The spinning shell of a drone motor links magnets, shaft and propeller. From the motor's mounting face, the magnet ring, 107.2 mm outside, lies at 16 to 28 mm and runs 0.4 mm off the stator. Windings reach up to 30 mm, out to 49 mm from the axis. The rim of the motor's fixed base stands up to 11 mm, 52.6 to 54.6 mm from the axis, and the shell must turn clear above it. A 12 mm shaft passes through, with a 16 mm head on top, and a spring washer with its shim, on the upper bearing, ends at 31 mm.

The propeller's plate sits at 43 mm on four M4 screws, 13.5 mm from the axis, and its blade bolts hang down to 39.7 mm at 32 mm out. Expect 135 N of lift, 5.3 N m and 3600 rpm, outdoors in spray, with cooling air drawn through. 3000 a year are wanted.

The air gap decides how this is finished. The shell is die-cast in A380, then the magnet seat and shaft hole are cut in one chucking so that they run true. The propeller's seat follows in a second.

The ring is bonded in a 107.3 mm bore and stops on a shoulder at 28 mm. The skirt round it is only 1.2 to 1.5 mm thick, which keeps the outside near 110 mm.

The shaft hole is 11.98 mm for a press fit. Lift doesn't rely on that press: the shaft's head bears on top of the hub. The hub reaches down to 31 mm, onto the spring washer's shim.

A 38 mm seat stands at 43 mm, and the crown round it drops to 39, clear of the blade bolts. Ten slots, 9 mm wide, run out through the crown's edge, so air and water are thrown outward. The spokes between them are about 10.5 mm wide at their narrowest.

CAD program (CadQuery, mm):

```python
"""Motor bell. With its magnets and shaft it is balanced to G6.3, by putty inside the crown"""

import math
import cadquery as cq


def turned(x, y, angle):
    """The point (x, y), turned about the origin."""
    c, s = math.cos(math.radians(angle)), math.sin(math.radians(angle))
    return (x * c - y * s, x * s + y * c)


SHALLOW_DRAFT = 3
MOTOR_D = 110
HUB_TOP = 30
RING_Z = 16
RING_H = 12
BELL_HEM, BELL_TOP, BELL_SEAT, BELL_WALL, BELL_BORE, SEAT_D = 12, 39, 43, 2.5, 107.3, 38
BELL_SHOULDER = 103.6  # the magnet ring's iron stops on it
BELL_VENTS = (10, 45, 36, 9)  # count, radius, length, width; they run out through the crown's edge
SHAFT_D = 12
SHAFT_PRESS = 0.02
WAVE_HIGH = 0.8
SHIM_T = 0.2
BELL_HUB_D, BELL_HUB_Z = 20, HUB_TOP + WAVE_HIGH + SHIM_T
HUB_SCREWS = [turned(13.5, 0, 45 + 90 * k) for k in range(4)]


def half_section(*points):
    """The outline (radius, z) of a round piece."""
    return cq.Workplane("XZ").polyline(points).close()


BELL_RING_SEAT = [(BELL_BORE / 2 + 0.4, BELL_HEM), (BELL_BORE / 2, BELL_HEM + 0.4), (BELL_BORE / 2, RING_Z + RING_H), (BELL_SHOULDER / 2, RING_Z + RING_H)]

r, under, bore = MOTOR_D / 2, BELL_TOP - BELL_WALL, (SHAFT_D - SHAFT_PRESS) / 2
count, at, length, width = BELL_VENTS
bell = (
    half_section(*BELL_RING_SEAT, (BELL_SHOULDER / 2 - 0.4, under - 1), (BELL_SHOULDER / 2 - 1.4, under), (BELL_HUB_D / 2 + 0.8, under), (BELL_HUB_D / 2, BELL_HUB_Z),
                 (bore, BELL_HUB_Z), (bore, BELL_SEAT), (SEAT_D / 2, BELL_SEAT), (SEAT_D / 2 + 2, BELL_TOP), (r - 2.5, BELL_TOP), (r - 1, BELL_TOP - 1.5),
                 (r - 0.8, RING_Z + RING_H + 3), (r - 0.2, RING_Z + RING_H + 2), (r + 0.2, BELL_HEM))
    .revolve(360, (0, 0, 0), (0, 1, 0))
    .copyWorkplane(cq.Workplane("XY", origin=(0, 0, BELL_TOP)))
    .polarArray(at, 0, 360, count)
    .slot2D(length, width)
    .cutBlind(-BELL_WALL, taper=SHALLOW_DRAFT)
    .copyWorkplane(cq.Workplane("XY", origin=(0, 0, BELL_SEAT)))
    .pushPoints(HUB_SCREWS)
    .hole(4)
)

result = bell
```
